Wire seals guard the screws of our electricity meter, but somebody could still try to prise its two case halves apart at the side. I want a label across that seam that shows it.

The seam is a straight line along the meter's flat side. Both halves are plastic, flush where they meet, and each face leans back by 0.5° from there. Measured from the middle of the seam, slits in the front half begin 11.25 mm to either side; keep clear of them. The rear half offers 19 mm of flat wall below the seam, and the front half more than that.

The case is 35.6 mm wide and the meter may not exceed 36 mm, with neighbours on the rail right beside it. Only one side gets a label. Expect handling during installation, then years indoors at -25 to 55 °C. We need 200,000 a year.

To open the seam, someone must cut this label, stretch it or lift it off one half. It is a plain rectangle of self-adhesive PET void film, 20 mm along the seam and 8 mm across, die cut flat.

Centred on the seam, it puts 4 mm on each half, about 79 mm² of adhesive apiece, so neither side is the easy one to peel. The 20 mm length ends 1.25 mm short of the slits, and apart from the seam itself the film lies on unbroken wall.

The film is 0.1 mm thick. That brings the meter to 35.7 mm, inside the 36 mm limit, and the film bends easily over the slight ridge where the two faces meet. The corners are rounded to 1.2 mm because a sharp corner catches and lifts first when the meter is slid in beside its neighbours.

A patient hand might peel plain film and stick it back. PET this thick comes off whole instead of tearing, so in plain film the label fails at its one job. I therefore chose a void film, 0.1 mm thick with its adhesive, which leaves a pattern on the wall when it is lifted. How clearly the adhesive shows this on both plastics is to be tested.

The part in CadQuery (millimetres):

```python
"""Tamper label."""

import cadquery as cq

CORNER = 1.2
TAMPER_W, TAMPER_H, FOIL = 8, 20, 0.1  # PET void film, with its adhesive

w = TAMPER_W
l = TAMPER_H
t = FOIL
r = CORNER

result = (
    cq.Workplane("XY")
    .box(w, l, t, centered=(True, True, False))
    .edges("|Z")
    .fillet(r)
)
```
